When the 24 V supply of a servo motor's holding brake fails, this moving piece is pushed 0.10 mm off a ring magnet and onto a friction disc by six springs, 73 N in all, on a 26.8 mm circle; it must then carry 0.26 N m into the brake's frame. The magnet's poles span 8.5 to 15.2 mm and 22.6 to 31 mm in diameter, the disc rubs between 18.4 and 22.4 mm, a shaft of up to 8 mm turns in the middle, and the housing leaves a 32 mm bore. Three fixed posts of 3.6 mm diameter stand on the spring circle at 60, 180 and 300 degrees, with the springs at 30 degrees and every 60 from there, and two 0.8 mm leads pass at 0 degrees; it works dry at up to 120 °C, and 30,000 are needed a year.

A flat soft-steel plate does all of this: it closes the magnet's path, spreads the spring force and rubs on the disc. At 2.4 mm thick it offers 2π x 7.6 x 2.4 = 115 mm² to the flux at the edge of the inner pole, close to that pole's own 125 mm².

The outside is 30.6 mm, and the 8.5 mm bore clears the shaft. Three notches, 3.7 mm wide, slide on the posts. They carry the torque, 0.26 / 0.0134 = 19 N in all, and allow 0.4 degrees of play. Three wider notches of 4 mm lie between them. One passes the leads; the other two keep the pull even and let the plate be fitted in any of three positions.

DC01 is blanked with all its notches. Both faces are then ground, since a bowed plate would use up the 0.10 mm stroke, and zinc-plated against rust.

CAD program (build123d, mm):

```python
"""Armature."""

import math
from build123d import *

BRAKE_R = 13.4  # circle of springs and spacers
SPACER_ANGLES = (60, 180, 300)
PLATE_D, ARMATURE_T, ARMATURE_BORE, NOTCH_W = 30.6, 2.4, 8.5, 4
SPACER_D = 3.6
GUIDE_PLAY = 0.1


def polar(radius, angle):
    return radius * math.cos(math.radians(angle)), radius * math.sin(math.radians(angle))


def around(radius, angles, z=0, turn=0):
    """Places on a circle, each with its X pointing outward."""
    return [Location((*polar(radius, a + turn), z), (0, 0, a + turn)) for a in angles]


def notched_disc(bore, guides=()):
    """A brake plate's outline: wide notches pass the leads, and close ones slide on the spacers."""
    with BuildSketch() as disc:
        Circle(PLATE_D / 2)
        with Locations(*around(BRAKE_R + NOTCH_W / 2, range(0, 360, 120))):
            SlotCenterToCenter(NOTCH_W, NOTCH_W, mode=Mode.SUBTRACT)
        if guides:
            with Locations(*around(BRAKE_R + NOTCH_W / 2 - GUIDE_PLAY, guides)):
                SlotCenterToCenter(NOTCH_W, SPACER_D + GUIDE_PLAY, mode=Mode.SUBTRACT)
        fillet([v for v in disc.vertices() if math.hypot(v.X, v.Y) > PLATE_D / 2 - 0.01], 1.25)
        Circle(bore / 2, mode=Mode.SUBTRACT)
    return disc.sketch


with BuildPart() as armature:
    extrude(notched_disc(ARMATURE_BORE, SPACER_ANGLES), amount=ARMATURE_T, dir=(0, 0, 1))

result = armature.part
```
